- A small table on a robot's post, for a speakerphone (0.65 kg, 200 mm across) and a gateway (0.7 kg, 120 x 130 mm).
- Datum: axis of the 40 mm post; x forward, y to the left as seen from behind the post looking forward.
- Support: a flange 56 mm across at x = 42, y = 28, with three M4 threads on a 44 mm circle, one of them straight to the right of its centre.
- Speakerphone centre: 82 mm forward, 150 mm left. Gateway centre: 95 mm forward, 95 mm right. Each has two M4 threads underneath, 60 mm apart along x.
- Below: two upright antennas, 20 mm thick, 20 mm forward and 190 mm to the left and to the right. Their tips end 2 mm under the tray.
- Someone may lean on an end with 100 N.
- Indoors, in plain view; 30 a year.

The two units lie about 122 mm to either side of the flange, so in use they nearly balance. The hand is the real load. At the far end, 100 N acts 200 mm from the flange's edge and makes 20 N m. If only the 56 mm above the flange carried it, 4 mm sheet would see 134 MPa, still below the yield of 5052-H32. So a flat plate is strong enough, without folds or ribs.

It does bend, though. Even with the full width of 167 mm at work, the end sinks by 100 x 200³ / (3 x 70,000 x 890) = 4.3 mm, and by nearer 8 mm because the load first has to spread out from the flange. At the brief's height the antennas stand only 2 mm below, and a leaning hand would press the tray onto one of them. The post's designer is therefore asked to clamp the flange 10 mm higher. That makes the gap 12 mm, of which about 4 mm is left under the hand, and the gateway still clears the monitor above it by 30 mm. The tray keeps its shape, since the clamp can sit at any height on the post.

It is 167 x 415 mm with 10 mm corners, laser-cut, drilled in a jig and painted. The speakerphone stands over the edges by up to 35 mm, which keeps the plate small. A round notch of 23 mm radius clears the post by 3 mm.

The three flange screws are countersunk so that the top stays smooth; the units are screwed from below.

The model, in FreeCAD:

```python
"""Tray. Here x points backward and y to the right, with the post's axis at x = 300, y = 0 and the tray's underside at z = 0."""

import math
import FreeCAD as App
import Part
from FreeCAD import Vector

POST_X = 300
POST_D = 40
TRAY_T = 4
TRAY_X = (125, 292)
TRAY_Y = (-215, 200)
STUB_AT = (258, -28)
STUB_PCD = 44
SPEAKER_AT = (218, -150)
GATEWAY_AT = (205, 95)
UNDER_PITCH = 60
CLEAR = {3: 3.4, 4: 4.5, 5: 5.5, 6: 6.6, 8: 9}
SINK = 2.24  # ISO 10642 head, in thread diameters


def polar(r, angle):
    return r * math.cos(math.radians(angle)), r * math.sin(math.radians(angle))


def on_circle(pcd, count, z, start=0):
    return [Vector(*polar(pcd / 2, start + k * 360 / count), z) for k in range(count)]


def through(d, x, y):
    return Part.makeCylinder(d / 2, TRAY_T + 2, Vector(x, y, -1))


def countersink(d, place):
    """A 90 degree cone, d wide at place and 0.5 taller than that."""
    r = d / 2
    return Part.makeCone(0, r + 0.5, r + 0.5, place - Vector(0, 0, r))


def stub_holes(z):
    return [Vector(*STUB_AT, 0) + p for p in on_circle(STUB_PCD, 3, z, 90)]


def under_screws(z):
    return [Vector(x + u, y, z) for x, y in (SPEAKER_AT, GATEWAY_AT) for u in (-UNDER_PITCH / 2, UNDER_PITCH / 2)]


tray = Part.makeBox(TRAY_X[1] - TRAY_X[0], TRAY_Y[1] - TRAY_Y[0], TRAY_T, Vector(TRAY_X[0], TRAY_Y[0], 0))
tray = tray.makeFillet(10, [e for e in tray.Edges if abs(e.BoundBox.ZLength - TRAY_T) < 0.01])
tray = tray.cut(through(POST_D + 6, POST_X, 0))

for p in stub_holes(TRAY_T):
    tray = tray.cut(through(CLEAR[4], p.x, p.y))
    tray = tray.cut(countersink(SINK * 4, p))
for p in under_screws(0):
    tray = tray.cut(through(CLEAR[4], p.x, p.y))

result = tray
Part.show(result)
```
